Two extension springs pull down the tail of a lever that brings a tug's throttle back to neutral. This part joins the springs to the lever, one on each side, so that either can work alone. The lever is 6 mm thick. The springs are 12 mm in diameter, of 1.2 mm wire, and their lower hooks are held 21 mm apart, 62 mm below the upper hooks' line when at rest. Each pulls with 10 to 17.5 N. The tail rises 12.5 mm at full twist, and the lid above is 21 mm over the hooks' line at rest. To one side a switch body stands 24 mm from the lever's middle, to the other the throttle's fixed stop plate 21 mm. It sits in a closed but damp housing, and cycles with every start. Yearly need: 1,000.

A small crossbar of 2 mm S235, laser-cut and welded over the lever's tail, is enough for 35 N in all. Lever and bar are zinc-plated together.

The 3 mm hook holes are 21 mm apart like the lower ones, so the springs hang straight. With 12 mm coils that leaves 1.5 mm on each side of the lever. The holes give the 1.2 mm wire room to tilt as the tail rises, and their edges are broken so that they don't nick it.

The bar is 36 mm long and stands 6.5 mm above the hooks' line, so at full lift it stays 2 mm under the lid. The metal that the hooks pull on is below that line, in two tongues 3.5 mm deep.

A notch 6.2 mm wide and 2.5 deep sits astride the lever and centres the bar for welding. Above it 4 mm is left: 17.5 × 10.5 / 5.3 = 35 MPa, even without the weld.

The model, in build123d:

```python
"""Spring yoke, drawn with y down from the hooks' line. Its notch sits astride the lever's tail."""

from build123d import *

def grid(xs, ys):
    return [(x, y) for x in xs for y in ys]


def pair(size, middle=0):
    return (middle - size, middle + size)


THIN = 2
PLATE = 6
TAB_PLAY = 0.2
SPRING_OFF, HOOK_HOLE, HOOK_TONGUE, HOOK_HALF = 10.5, 3, (8, 3.5), 18  # one spring each side of the lever; hole and tongue for a hook
YOKE_H = 6.5
YOKE_NOTCH = 2.5
UP = (Align.CENTER, Align.CENTER, Align.MIN)


def outline(corners, plane=Plane.XY):
    """A sketch through corners (x, y); (x, y, r) is rounded."""
    with BuildSketch(plane) as sketch:
        Polygon(*[c[:2] for c in corners], align=None)
        for x, y, radius in (c for c in corners if len(c) == 3):
            fillet(sketch.vertices().sort_by_distance((x, y, 0))[0], radius)
    return sketch.sketch


def box(x0, y0, x1, y1, radius=0):
    return [(x, y, radius) if radius else (x, y) for x, y in ((x0, y0), (x1, y0), (x1, y1), (x0, y1))]


def plate(corners, thickness, plane=Plane.XY, mode=Mode.ADD):
    extrude(outline(corners, plane), thickness, dir=plane.z_dir, mode=mode)


def pegs(points, diameter, length, plane=Plane.XY, mode=Mode.ADD):
    with Locations(*[plane.location * Location(p) for p in points]):
        Cylinder(diameter / 2, length, align=UP, mode=mode)


def holes(points, diameter, depth, plane=Plane.XY):
    pegs(points, diameter, depth, plane, Mode.SUBTRACT)


def hook_plate(back):
    """From its back edge to two tongues, each with a hole for a spring's hook; the hooks bear at y = 0."""
    width, height = HOOK_TONGUE
    tongues = [c for x in pair(-SPRING_OFF) for c in ((x + width / 2, 0), (x + width / 2, height, 2), (x - width / 2, height, 2), (x - width / 2, 0))]
    plate([*back, (HOOK_HALF, 0, 1), *tongues, (-HOOK_HALF, 0, 1)], THIN, Plane.XY.offset(-THIN / 2))
    holes(grid(pair(SPRING_OFF), [-HOOK_HOLE / 2]), HOOK_HOLE, THIN, Plane.XY.offset(-THIN / 2))


half = (PLATE + TAB_PLAY) / 2
with BuildPart() as yoke:
    hook_plate([(-HOOK_HALF, -YOKE_H, 2), (HOOK_HALF, -YOKE_H, 2)])
    plate(box(-half, -YOKE_NOTCH, half, 0), THIN, Plane.XY.offset(-THIN / 2), Mode.SUBTRACT)

result = yoke.part
```
